- Needed: 300 a year, half of them mirrored, for a small indoor robot wheel.
- Job: shut nine roller pins into a plate, and seat three clamp nuts.
- Datum: axle = Z. The plate's outer face is at z = 11.4, its rim 41.6 mm across.
- The pins end at z = 9, 19.8 mm from the axle, every 40° from -13°. They point outward at 45° to the axle, and roller friction may push them out with a few newtons.
- Behind them the plate's rim has recesses, centred every 40° from -6°: floor at z = 9, 5.8 mm wide, sides flaring at 45°. Their inner wall slopes at 45°, from a radius of 20.2 mm at the floor to 17.8 at the face.
- M3 bolts on a 22 mm circle at 0, 120 and 240° end at z = 18.6. Their lock nuts are 4 mm high, 5.5 mm across flats, and pull 200 N each.
- A 15.5 mm boss passes through the middle. A 3 mm screw leaves it radially at z = 15.6, at -60°, and must pass.
- The floor is 22 mm from the axle; stay 1 mm clear.

Bolt length and the passing screw both limit the height, so the cover's face lies at z = 14. The bolts then reach 0.6 mm through their nuts, and the screw passes just above.

It is a PLA ring, 2.6 mm thick, with a 24 mm opening and three 7 mm lugs under the nuts. Each nut bears on about 15 mm², so 200 N gives 14 MPa; the lugs are printed solid. The lugs stop 0.2 mm short of the boss.

Nine teeth reach down to z = 9.4, one behind each pin. They leave 0.4 mm to the recess at floor and flanks and 0.2 mm inside, so that the ring seats on the plate's face and not on its teeth. Each is 0.7 mm thick at the tip and thickens at 45° toward the ring, which puts a sloping wall across the pin's way out.

The cover prints on its outer face, teeth up. The rim leaves the bed at 36° and runs into a 3.5 mm round; the finish of so flat a slope is to be tested.

CAD program (CadQuery, mm):

```python
"""Cover. A ring on three lugs; its teeth shut the pins in."""

from math import radians, tan
import cadquery as cq

FIT = 0.2
HAND = 1  # -1 gives the mirrored cover; a vehicle takes two wheels of each hand
ROLLERS = 9
RIM_D = 41.6
PLATE_OUT = 11.4
COVER_FACE = 14
COVER_BEVEL, COVER_SLOPE, COVER_ROUND = 2.6, 36, 3.5  # the round edge leaves the print bed on a slope
OPENING_D, LUG_W = 24, 7
TOOTH_TIP = 9.4
TOOTH_W = 5.5
TOOTH_FLANK = 3
TOOTH_ANGLE = -6
TOOTH_T = 0.7  # at the tip; the inside slopes at 45 degrees, so that its recess prints without support
BOSS_D = 15.5
M3_HOLE = 3.4
BOLTS, BOLT_CIRCLE = 3, 22


def disc(inner, outer, bevel, slope, outer_round):
    """A disc from z = inner to outer, whose outer face runs over a bevel and a round into the rim."""
    rim = RIM_D / 2
    return (
        cq.Workplane("XZ")
        .polyline([(0, inner), (rim, inner), (rim, outer - bevel * tan(radians(slope))), (rim - bevel, outer), (0, outer)])
        .close()
        .revolve(360, (0, 0, 0), (0, 1, 0))
        .edges("%CIRCLE")
        .edges(">>Z[-2]")
        .fillet(outer_round)
    )


def teeth():
    """The cover's trapezoid teeth, one behind each pin."""
    tip, root = TOOTH_W / 2, TOOTH_W / 2 + TOOTH_FLANK
    top = TOOTH_TIP + TOOTH_FLANK
    apex = RIM_D / 2 - TOOTH_T + TOOTH_TIP
    tooth = (
        cq.Workplane("YZ")
        .polyline([(-tip, TOOTH_TIP), (tip, TOOTH_TIP), (root, top), (-root, top)])
        .close()
        .extrude(RIM_D)
        .cut(cq.Workplane(obj=cq.Solid.makeCone(apex, 0, apex)))
    )
    return [tooth.rotate((0, 0, 0), (0, 0, 1), k * 360 / ROLLERS + HAND * TOOTH_ANGLE) for k in range(ROLLERS)]


plane = cq.Workplane("XY", origin=(0, 0, PLATE_OUT))
thickness = COVER_FACE - PLATE_OUT
bolt_places = plane.polarArray(BOLT_CIRCLE / 2, 0, 360, BOLTS)

part = (
    plane.circle(RIM_D / 2).circle(OPENING_D / 2).extrude(thickness)
    .union(bolt_places.rect(LUG_W, LUG_W).extrude(thickness))
    .cut(bolt_places.circle(M3_HOLE / 2).extrude(thickness))
    .cut(plane.circle(BOSS_D / 2 + FIT).extrude(thickness))
)
for tooth in teeth():
    part = part.union(tooth)

result = part.intersect(disc(TOOTH_TIP, COVER_FACE, COVER_BEVEL, COVER_SLOPE, COVER_ROUND))
```
